Housing at the foot of a cordless lamp head, 30,000 a year. The datum is the head's axis and the housing's lower face; 0 degrees is the key side.

- A three-sided column stands on top, its faces 13 mm and its corners 20.5 mm from the axis. Three 2.9 mm screws enter it from below, 16 mm out at 60, 180 and 300 degrees.
- A floor closes the underside; its screw posts end at 10.5 mm. A 1.2 mm circuit board lies at that height and must not carry the screws' force.
- Keys at 12.3 mm: one 8 mm round, and one 5 x 4.5 mm 10 mm to each side. A 9 x 1.2 mm lamp bar is at 18.6 mm.
- USB-C socket at 180 degrees, 13.3 mm up; plug body 12.4 x 6.5 mm.
- Three cables with 5.4 x 1.4 mm plugs, and the battery's leads, come down from the column. The cables are 13.4 mm out at 80, 200 and 320 degrees.
- Three 48 mm wide panels fold down over the housing at 0, 120 and 240 degrees, 19 mm out. They should be held shut and not swing sideways.

It holds a charger and sits under a battery, so I use flame-retardant PC-ABS. One moulding with 2 mm walls and a 2.5 mm deck does the work; slides form the key and socket openings.

The screws run through three bosses. Each has a 6.8 mm end that passes through the board and stands on the floor's post. The clamping force goes from floor to boss to column, and the board is only located.

The socket window is 13 x 7 mm, and a small hole below it takes a flap's tether. The key openings have 0.15 mm of play all round.

In the deck, a 10 mm hole passes the battery's leads, and three 6 x 2.8 mm slots pass the cables with their plugs. The slots lie under the cables, at 80, 200 and 320 degrees. The mirrored places, 40, 160 and 280 degrees, would miss the cables by 40 degrees or about 9 mm, and each cable would come down on closed deck.

Pockets in the deck take 6 x 4 x 1.5 mm magnets, which hold the folded panels. Between the panels, three posts 18 mm high stand at the corners. A folded panel that is knocked sideways meets a post before it can swing far.

The model, in CadQuery:

```python
"""Base. The folded panels' tips stand just over its deck, between three corner posts."""

from math import cos, radians, sin, sqrt, tan
import cadquery as cq

DRAFT = 0.6
SLOPE = tan(radians(DRAFT))
THIRDS = (0, 120, 240)
glue_play = 0.2
base_h = 23.5
base_face = 23
base_corner = 32.5
base_wall = 2
deck_t = 2.5
fascia_x, fascia_w, post_h, base_chamfer = 29, 31, 18, 0.8
column_face = 13
column_corner = 20.5
port_r = 16
screw_hole = 3.2
floor_t, floor_seat, board_z, board_t = 2, 0.6, 10.5, 1.2
boss_d = 8
boss_spigot = 6.8
key_z, key_pitch, power_d, side_key, lamp_z, lamp_slot = 12.3, 10, 8, (5, 4.5), 18.6, (9, 1.2)
key_play = 0.15
usb_z, usb_window = 13.3, (13, 7)  # takes a USB-C plug's 12.4 x 6.5 body
tether_drop = 8
tether_d = 2.5
wire_r, wire_angle, cable_d = 13.4, -40, 2.2  # four fine-stranded AWG 28 cores, 0.6 across, in a silicone jacket
cable_way = 4.6  # the deck's slots are 1.4 longer than this, to pass the 5.4 x 1.4 plugs
panel_t = 12
catch = (6, 4, 1.5)  # a magnet in each tip meets one in the base and keeps the folded panel shut
panel_gap = 0.15
fold_r = column_face + panel_gap + panel_t / 2


def trigon(face, corner):
    """The points of a triangle with cut corners, one face toward +x."""
    half = (2 * corner - face) / sqrt(3)
    return [
        (face * cos(a) - y * sin(a), face * sin(a) + y * cos(a))
        for a in map(radians, THIRDS)
        for y in (-half, half)
    ]


def port_cones(r_low, r_high, foot, height):
    """A cone at each port, standing at height foot."""
    cone = cq.Solid.makeCone(r_low, r_high, height)
    return (
        cq.Workplane("XY", origin=(0, 0, foot))
        .polarArray(port_r, 60, 360, 3)
        .eachpoint(lambda loc: cone.moved(loc))
    )


def base_outline(inset=0):
    first, *others = trigon(base_face - inset, base_corner - inset)
    x, y, side = fascia_x - inset, fascia_w / 2 - 0.4 * inset, fascia_x - base_face
    fascia = [(x - side, -y - side), (x, -y), (x, y), (x - side, y + side)]
    return cq.Sketch().polygon([first, *fascia, *others, first]).vertices().fillet(1.5)


def base_block(inset, height):
    return cq.Workplane("XY").placeSketch(base_outline(inset)).extrude(height, taper=DRAFT)


rim = base_corner - base_h * SLOPE
half = [(column_corner + 0.15, 1.1), (24, 1.1), (29.8, 2.7), (rim - 0.5, 6), (rim, 6)]
post = (
    cq.Workplane("XY", origin=(0, 0, base_h))
    .polyline([(x, -y) for x, y in half] + half[::-1])
    .close()
    .extrude(post_h, taper=1)
)
post = post.cut(
    cq.Workplane("XZ")
    .polyline([
        (column_corner + 1, base_h + post_h),
        (base_corner - 3, base_h + 7),
        (base_corner, base_h + 7),
        (base_corner, base_h + post_h),
    ])
    .close()
    .extrude(10, both=True)
)

part = base_block(0, base_h).faces("<Z").edges().chamfer(base_chamfer)
bevel = (  # bevel over the keys
    cq.Workplane("XZ")
    .polyline([(fascia_x - 4.5, base_h), (fascia_x, base_h - 2.2), (fascia_x, base_h)])
    .close()
    .extrude(base_corner, both=True)
)
part = part.cut(bevel)
for angle in THIRDS:
    part = part.union(post.rotate((0, 0, 0), (0, 0, 1), angle + 60))
part = part.cut(base_block(base_wall, base_h - deck_t))
part = part.cut(base_block(base_wall - floor_seat, floor_t))  # the floor's seat
for d, foot in ((boss_d, board_z + board_t + 0.1), (boss_spigot, board_z)):  # bosses pass through the board and stand on the floor's posts
    part = part.union(port_cones(d / 2, d / 2 + 0.1, foot, base_h - deck_t - foot))
part = part.cut(port_cones(screw_hole / 2 + 0.3, screw_hole / 2, 0, base_h))

ways = (  # ways for the leads
    cq.Workplane("XY", origin=(0, 0, base_h - deck_t))
    .circle(5)
    .polarArray(wire_r - 1.6, wire_angle, 360, 3)
    .slot2D(cable_way + 1.4, cable_d + 0.6)
    .extrude(deck_t)
)
catches = (
    cq.Workplane("XY", origin=(0, 0, base_h - catch[2]))
    .polarArray(fold_r, 0, 360, 3)
    .rect(catch[1] + glue_play, catch[0] + glue_play)
    .extrude(catch[2])
)
part = part.cut(ways).cut(catches)

# Mode key, power key and dimmer key, and the charge lamp above them.
side_keys = (
    cq.Workplane("YZ", origin=(fascia_x, 0, 0))
    .pushPoints([(-key_pitch, key_z), (key_pitch, key_z)])
    .rect(side_key[0] + 2 * key_play, side_key[1] + 2 * key_play)
    .extrude(-(base_wall + 0.5))
    .edges("|X")
    .fillet(1)
)
power_and_lamp = (
    cq.Workplane("YZ", origin=(fascia_x, 0, 0))
    .moveTo(0, key_z)
    .circle(power_d / 2 + key_play)
    .moveTo(0, lamp_z)
    .slot2D(lamp_slot[0] + 2 * key_play, lamp_slot[1] + 2 * key_play)
    .extrude(-(base_wall + 0.5))
)
part = part.cut(side_keys).cut(power_and_lamp)

usb = (
    cq.Workplane("YZ", origin=(-base_corner, 0, 0))
    .moveTo(0, usb_z)
    .rect(*usb_window)
    .extrude(base_wall + 0.5)
    .edges("|X")
    .fillet(2)
)
tether = (
    cq.Workplane("YZ", origin=(-base_corner, 0, 0))
    .moveTo(0, usb_z - tether_drop)
    .circle(tether_d / 2)
    .extrude(base_wall + 0.5)
)
part = part.cut(usb).cut(tether)

result = part
```
